A wheeled steel base carries a turntable on a grid of bearers inside a square frame. This short member passes load from a bearer to the frame.

- Datum: the frame beam's inner face. The bearer's outer face is parallel to it, 210 mm away.
- Both faces are 180 mm high with 10 mm corner radii. Their tops are level, and so are their undersides.
- On the bearer's other side, a cross-member 100 mm wide continues on the same centre line.
- Nothing may stand above the neighbours' tops, because a deck sheet lies there.
- Load: up to 8 kN vertically at the bearer end.
- Both neighbours are weldable structural steel. The base is used indoors.
- Twenty are needed a year.

The piece bridges 210 mm between two upright faces and carries 8 kN. I cut it from 100 × 180 × 5 hollow section in S355, sawn square at both ends and welded.

The 180 mm height makes top and underside flush with both neighbours, so the deck sheet lies flat. The neighbours' corner radii leave 160 mm of flat face, and the side fillets run along that. At top and underside the square end leaves a groove that opens to 10 mm; it is filled with weld, and the top one is ground flush for the deck sheet. The 100 mm width puts its side walls in line with those of the cross-member beyond the bearer, so load passes from wall to wall.

If the bearer end is taken as free, the moment at the frame is 8 kN × 0.21 m = 1.7 kN·m. The section modulus is about 130 cm³, so the stress is 13 MPa. Strength does not set the size; matching the neighbours does. There are no holes and no mitres, so one saw stop makes all of them.

The model, in OpenSCAD:

```openscad
// Stub bearer.

$fn = 96;

BASE_SIDE = 1600;
GRID_AT = 440;
BASE_TUBE = [100, 180, 5];  // width, height, wall
FRAME_AT = (BASE_SIDE - BASE_TUBE[0]) / 2;
length = FRAME_AT - GRID_AT - BASE_TUBE[0];
eps = 1;

module rounded_rectangle(width, height, radius) {
    offset(r = radius)
        square([width - 2 * radius, height - 2 * radius], center = true);
}

// A hollow section, along X.
module tube(size, length) {
    width = size[0];
    height = size[1];
    wall = size[2];
    rotate([90, 0, 90])
        difference() {
            linear_extrude(height = length)
                rounded_rectangle(width, height, 2 * wall);
            translate([0, 0, -eps])
                linear_extrude(height = length + 2 * eps)
                    rounded_rectangle(width - 2 * wall, height - 2 * wall, wall);
        }
}

tube(BASE_TUBE, length);
```
